Takes a motor's internal leads across an open air duct into its terminal box. Heights count outward from a flat seat on the motor housing.

- Housing: flat seat 38 mm across, with a 30 mm hole through the 3 mm wall below it.
- Terminal box: floor 3 mm thick, underside at 22.4 mm, with a 30 mm hole in line.
- Between them: a duct panel with a window of 42 × 42.6 mm.
- Leads: three of 6.5 mm, two of 4 mm, and a pair of 1.8 mm.
- Motor and box are both sealed spaces, so air may pass between them; oily duct air must not enter either (IP65).
- The box is screwed down onto metal stops, which fixes the gap.
- Housing at about 92 °C, winding leads hotter.
- 3,000 a year.

One moulded plug closes two joints at once. FKM stands both the oil and the heat.

The collar is 36 mm across and 25.4 mm high when free. The 22.4 mm gap squeezes it by 3 mm, or 12%, so it presses on the housing's seat and the box's floor. A 31.4 mm plug at each end enters its 30 mm hole with 0.7 mm of squeeze all round. Both ends have a 1 mm chamfer to start them. The collar leaves room in the panel's window to bulge.

Six holes run straight through, so plain pins in the mould form them: three of 6.5 mm in a row, and three of 4 mm beside them. The thinnest rubber between two holes is 2.2 mm. The thin pair shares one 4 mm hole and does not fill it. That is harmless, since the holes only join one sealed space to the other.

CAD program (build123d, mm):

```python
"""Lead seal."""

from build123d import *

GASKET_GAP = 1.4
LEAD_HOLE = 30
LEAD_SEAT_D = 38
LEAD_SEAT_V = 88
SHROUD_V = 109
BOX_V = SHROUD_V + GASKET_GAP
WALL = 3
PHASE_D = 6.5
SIGNAL_D = 4
LEAD_HOLES = [(8.7, 0, SIGNAL_D), (7.6, 6.3, SIGNAL_D), (-1, 8.7, PHASE_D), (-1, 0, PHASE_D), (-1, -8.7, PHASE_D), (7.6, -6.3, SIGNAL_D)]  # resolver, thermostat (two leads), U, V, W, PT100
LEAD_SEAL_H, LEAD_SEAL_NIP, LEAD_SEAL_PRESS = BOX_V - LEAD_SEAT_V, 0.7, 1.5  # drawn free: too wide by the nip, too long by the press at each end
LEAD_SEAL_TOP, LEAD_SEAL_TAIL = LEAD_SEAL_H + LEAD_SEAL_PRESS, WALL + LEAD_SEAL_PRESS


def lead_seal_body():
    plug, collar = LEAD_HOLE / 2 + LEAD_SEAL_NIP, LEAD_SEAT_D / 2 - 1
    with BuildPart() as body:
        with BuildSketch(Plane.XZ):
            Polygon((0, -LEAD_SEAL_TAIL), (plug - 1, -LEAD_SEAL_TAIL), (plug, 1 - LEAD_SEAL_TAIL), (plug, -LEAD_SEAL_PRESS), (collar, -LEAD_SEAL_PRESS), (collar, LEAD_SEAL_TOP),
                    (plug, LEAD_SEAL_TOP), (plug, LEAD_SEAL_TOP + WALL), (plug - 1, LEAD_SEAL_TOP + WALL + 1), (0, LEAD_SEAL_TOP + WALL + 1), align=None)
        revolve(axis=Axis.Z)
    return body.part


with BuildPart() as seal:
    add(lead_seal_body())
    for x, y, d in LEAD_HOLES:
        with Locations((x, y)):
            Hole(d / 2)

result = seal.part
```
